This piece is fixed in one cheek of a robot's forearm. The wrist turns on it, and it holds the fixed ring of the wrist's bend gear. All x positions are along the bend axis from the wrist's centre.

- Cheek: Ø70 bore, seat face at x = 42, six M3 threads on Ø77. The recess round the seat is Ø85 and 2 mm deep, cut off by a flat 37.5 mm from the axis. The threads lie 45°, 90° and 135° to either side of the flat's middle.
- Wrist bearing: bore 65, from x = 28 to 35; its inner ring needs a shoulder at 35.
- Gear ring: Ø60, from x = 31.5 to 36.5, eight M3 on Ø54, screwed from the wrist side.
- Input cap: Ø45 register, flange Ø62 seated at x = 42, four M3 on Ø54, screwed from outside.
- Torque 29 N m peak.
- 500 a year.

Everything here is concentric: bearing, gear ring, cap and cheek. So it is a turned ring with the holes milled after.

Outside it steps from Ø65 for the bearing to Ø70 for the cheek, and that step at x = 35 is the bearing's shoulder. The Ø65 starts at x = 28.5, 3 mm further in than the gear ring. If it started level with the ring at 31.5, its chamfer would end at 32, so it would carry only 3 mm of the bearing's 7 and stop short of the balls' plane at 31.5: under load the inner ring could rock. From 28.5 the chamfer ends at 29, and the Ø65 carries 6 mm, on both sides of that plane. The wrist's face behind the bearing is at 27.7, which leaves 0.8 mm. A 2 mm flange of Ø84 sits in the cheek's recess, with a flat milled 35.5 mm from the axis to clear the recess's own flat.

Inside, the gear ring drops into a Ø60 bore and stops at x = 36.5. The heads of its screws, Ø5.5 and 3 mm high, stand in the bore's first 3 mm, 0.25 mm clear of the wall. From x = 36.5 to 42 a web 5.5 mm thick remains, bored Ø45 for the cap. All twelve M3 threads go through this web on one circle, eight used from inside and four from outside.

The flange's six M3 screws at 1.2 N m hold 6 × 2 kN × 0.15 × 38.5 mm = 69 N m by friction, against 29. Aluminium 6061 is enough for that and keeps the wrist light.

The model, in CadQuery:

```python
"""Drive trunnion. Its z is the x of the text above: along the bend axis, from the wrist's centre."""

import math
import cadquery as cq

FIT = 0.03
SLIP = 0.01
LEAD = 0.5  # lead-in chamfer
CLEAR = {3: 3.4}
FORK_SEAT = 42
KNUCKLE_HALF = 35
SET17_OD, SET17_W, SET17_PCD, SET17_N, SET17_M = 60, 5, 54, 8, 3
BEND_BEARING = (65, 80, 7)
J5_SEAT = 31.5
TRUNNION_START = 28.5  # it starts 3 mm before the gear ring, to reach under the bearing's balls
TRUNNION_PILOT, TRUNNION_FLANGE, TRUNNION_FLANGE_T = 70, 84, 2
TRUNNION_PCD, TRUNNION_ANGLES = 77, (45, 90, 135, -135, -90, -45)
INPUT_CAP_PILOT, INPUT_CAP_SEAT, INPUT_CAP_FLANGE = 45, 42, 62


def polar(r, degrees):
    return r * math.cos(math.radians(degrees)), r * math.sin(math.radians(degrees))


def ring_of(pcd, count, start=None):
    """Places on a bolt circle; they straddle the axes unless a start angle is given."""
    return [polar(pcd / 2, (180 / count if start is None else start) + 360 * k / count) for k in range(count)]


TRUNNION_SPOTS = [polar(TRUNNION_PCD / 2, a) for a in TRUNNION_ANGLES]
J5_SPLINE_Z = J5_SEAT + SET17_W
INPUT_CAP_SPOTS = ring_of(SET17_PCD, 4, 0)

top = FORK_SEAT + TRUNNION_FLANGE_T
bearing_r = (BEND_BEARING[0] - SLIP) / 2
pilot_r = (TRUNNION_PILOT - FIT) / 2
flange_r = TRUNNION_FLANGE / 2
spline_r = SET17_OD / 2
cap_r = INPUT_CAP_PILOT / 2
cap_flange_r = (INPUT_CAP_FLANGE + 0.5) / 2

# Half the section of the turned piece, with every outside corner chamfered
outline = [
    (bearing_r - LEAD, TRUNNION_START),
    (bearing_r, TRUNNION_START + LEAD),
    (bearing_r, KNUCKLE_HALF),
    (pilot_r - LEAD, KNUCKLE_HALF),
    (pilot_r, KNUCKLE_HALF + LEAD),
    (pilot_r, FORK_SEAT),
    (flange_r - LEAD, FORK_SEAT),
    (flange_r, FORK_SEAT + LEAD),
    (flange_r, top - LEAD),
    (flange_r - LEAD, top),
    (cap_flange_r + LEAD, top),
    (cap_flange_r, top - LEAD),
    (cap_flange_r, INPUT_CAP_SEAT),
    (cap_r + LEAD, INPUT_CAP_SEAT),
    (cap_r, INPUT_CAP_SEAT - LEAD),
    (cap_r, J5_SPLINE_Z + LEAD),
    (cap_r + LEAD, J5_SPLINE_Z),
    (spline_r, J5_SPLINE_Z),
    (spline_r, TRUNNION_START + LEAD),
    (spline_r + LEAD, TRUNNION_START),
]
piece = cq.Workplane("XZ").polyline(outline).close().revolve(360, (0, 0, 0), (0, 1, 0))

# flat on the flange
flat = cq.Workplane("XY").box(40, 200, TRUNNION_FLANGE_T, centered=(False, True, False))
piece = piece.cut(flat.translate((TRUNNION_PILOT / 2 + 0.5, 0, FORK_SEAT)))

result = (
    piece.copyWorkplane(cq.Workplane("XY"))
    # circular spline and cap screws
    .pushPoints(ring_of(SET17_PCD, SET17_N) + INPUT_CAP_SPOTS)
    .circle(SET17_M / 2)
    .cutThruAll()
    # screws
    .copyWorkplane(cq.Workplane("XY"))
    .pushPoints(TRUNNION_SPOTS)
    .circle(CLEAR[3] / 2)
    .cutThruAll()
)
```
